Background: a drone's camera hangs in a three-axis gimbal, and this part holds the camera on the last axis, tilt. Origin: where the roll and tilt axes cross; x right along tilt, y forward to the scene, z up.

Requirements:

- Camera module: 13 mm square from y -6.2 to -1.6, then a 9.6 mm barrel to y 9.3. It goes in from behind; a separate back closes at y -7.5.
- Cover glass in front, 13.4 x 12 x 0.5 mm, its corners rounded to 3 mm.
- Tilt motor: 13 mm flange at x 9, 5 mm pilot, two M1.4 threads at y ±4.5. Screws with 2.5 mm heads must go in from the camera's side.
- Stop tilt at 122° down and 47° up, against a fixed 1.5 mm pin 8.4 mm behind the axis, x 10.6 to 16.6. Motor torque 6 mN m.
- Stay within 15 mm of the tilt axis, and right of x -15.
- Low mass; 50,000 a year.

A light cup suits a module that enters from behind, so I mould it in PC-ABS, drawn toward the lens. The walls are 1.2 mm, and about 1.5 on the right, where the motor's flange bears. The body is 18 mm high and runs from x -14 to 9.3.

Eight inner ribs square the module and give it a shoulder. They touch it only along narrow faces, which are easier to hold true than whole walls.

The motor's screws sit inside, so a driver has to reach across the cup. A slot in the left wall lets it in, 4.4 mm wide at the open back and about 3 at its end. It leans 3° a side so that the tool can shut there.

Two 1.8 mm pegs on the right side meet the fixed pin at the ends of the tilt. At full torque that is 6 / 8.4 = 0.7 N. One slide forms the pegs and the motor's seat together.

The part in CadQuery (millimetres):

```python
"""Camera housing. About the crossing of the roll and tilt axes. Eight ribs square the module and give it a shoulder; a seat on its right takes the tilt motor."""

import math
import cadquery as cq

SIDES = (1, -1)  # front, rear: the tilt motor's two screws
DRAFT = 0.6
SHUT_OFF = 3  # the ends of a notch lean so far, as the tool's halves shut on each other beside it
PLAY = 0.1  # a side, round the cover glass, which also lies this far below the front
RUN = 0.15  # across, a moulded bore on a pin or a bought part
RIB_THICK = 1.2
LINK_STATOR = 15
DRIVE_D = 13
DRIVE_HIGH = 6
DRIVE_PILOT = (5, 1)
DRIVE_PCD = 9
DRIVE_CLEAR = 1.6
CAMERA_X, CAMERA_Y, CAMERA_HIGH, CAMERA_CORNER, CAMERA_EDGE, CAMERA_DRAFT = (-14, 9.3), (-7.5, 10), 18, 4.5, 1.5, 1
CAMERA_SEAT, CAMERA_WALL, SEAT_WALL = LINK_STATOR - DRIVE_HIGH, 1.2, 1.7
GLASS, LENS_D, SENSOR_MOUNT = (13.4, 12, 3, 0.5), 9.6, (13, -6.2, -1.6)
CAMERA_RIBS = 4.2
DRIVER_SLOT, DRIVER_PAST = 4.4, 1.7  # width at the mouth; its end lies this far past the front screw
TILT_RANGE = (-120, 45)
STOP_MARGIN = 2
STOP_R = 8.4
STOP_PIN = 1.5
STOP_PEG = (1.8, 12.4)
TILT_STOPS = (TILT_RANGE[0] - STOP_MARGIN, TILT_RANGE[1] + STOP_MARGIN)


def polar(radius, degrees):
    return (radius * math.cos(math.radians(degrees)), radius * math.sin(math.radians(degrees)))


FORWARD = cq.Plane(origin=(0, 0, 0), xDir=(-1, 0, 0), normal=(0, 1, 0))  # its z is the product's y, its y the product's z


def forward(start):
    return cq.Workplane(FORWARD).workplane(offset=start)


def rounded(width, length, corner):
    return cq.Sketch().rect(width, length).vertices().fillet(corner)


def drive_screws():
    return [(side * DRIVE_PCD / 2, 0) for side in SIDES]


def camera_skin(inset):
    left, right = CAMERA_X[0] + inset, CAMERA_X[1] - inset * SEAT_WALL / CAMERA_WALL  # thicker under the tilt motor's seat
    start, end = CAMERA_Y[0] - inset, CAMERA_Y[1] - 1.45 * inset
    return (
        forward(start)
        .center(-(left + right) / 2, 0)
        .placeSketch(rounded(right - left, CAMERA_HIGH - 2 * inset, CAMERA_CORNER - inset))
        .extrude(end - start, taper=CAMERA_DRAFT)
        .faces(">Y")
        .edges()
        .fillet(max(CAMERA_EDGE - inset, 0.4))
    )


def tilt_seat():
    """The spot face for the tilt motor's flange, and the holes for its pilot and its two screws."""
    holes = (
        cq.Workplane("YZ")
        .workplane(offset=CAMERA_SEAT - SEAT_WALL - 0.2)
        .circle((DRIVE_PILOT[0] + RUN) / 2)
        .pushPoints(drive_screws())
        .circle(DRIVE_CLEAR / 2)
        .extrude(SEAT_WALL + 1.2)
    )
    return cq.Workplane("YZ").workplane(offset=CAMERA_SEAT).circle((DRIVE_D + 0.6) / 2).extrude(20).union(holes)


def tilt_pegs():
    """Each meets the roll link's pin, which lies straight behind the axis, at one end of the tilt."""
    apart = 2 * math.degrees(math.asin((STOP_PIN + STOP_PEG[0]) / 4 / STOP_R))
    return (
        cq.Workplane("YZ")
        .workplane(offset=CAMERA_SEAT - 3)
        .pushPoints([polar(STOP_R, 180 - end - math.copysign(apart, end)) for end in TILT_STOPS])
        .circle(STOP_PEG[0] / 2)
        .extrude(STOP_PEG[1] - (CAMERA_SEAT - 3))
    )


def driver_slot():
    """In the housing's left wall, in line with the tilt rotor's screws; a tongue of the back shuts it."""
    return (
        forward(CAMERA_Y[0])
        .center(-CAMERA_X[0], 0)
        .rect(4 * CAMERA_WALL, DRIVER_SLOT)
        .extrude(DRIVE_PCD / 2 + DRIVER_PAST - CAMERA_Y[0], taper=SHUT_OFF)
    )


def square(side, start, end, angle):
    return forward(start).rect(side, side).extrude(end - start, taper=angle)


front, (wide, high, corner, thick), (size, back, shoulder_y) = CAMERA_Y[1], GLASS, SENSOR_MOUNT

ribs = cq.Workplane("XZ")
for side in SIDES:
    for at, bar in (
        ((0, side * CAMERA_RIBS), (3 * CAMERA_HIGH, RIB_THICK + 0.15)),
        ((side * CAMERA_RIBS, 0), (RIB_THICK + 0.15, 3 * CAMERA_HIGH)),
    ):
        ribs = ribs.add(
            cq.Workplane("XZ", origin=(0, front, 0))
            .center(*at)
            .rect(*bar)
            .extrude(front - back - 0.4, taper=DRAFT)
        )
ribs = (
    ribs.combine()
    .cut(square(size + RUN + 0.1, back, shoulder_y, DRAFT))
    .cut(square(size + 2, back, back + 1.2, 45))
    .cut(square(LENS_D + 1.4, shoulder_y, front, DRAFT))
)

glass = (
    forward(front - thick - PLAY)
    .placeSketch(rounded(wide + 2 * PLAY, high + 2 * PLAY, corner + PLAY))
    .extrude(thick + PLAY + 1)
)
lens = forward(0).circle((LENS_D + RUN) / 2).extrude(front)

housing = (
    camera_skin(0)
    .union(tilt_pegs())
    .cut(camera_skin(CAMERA_WALL).cut(ribs))
    .cut(tilt_seat())
    .cut(driver_slot())
    .cut(glass)
    .cut(lens)
)

result = housing
```
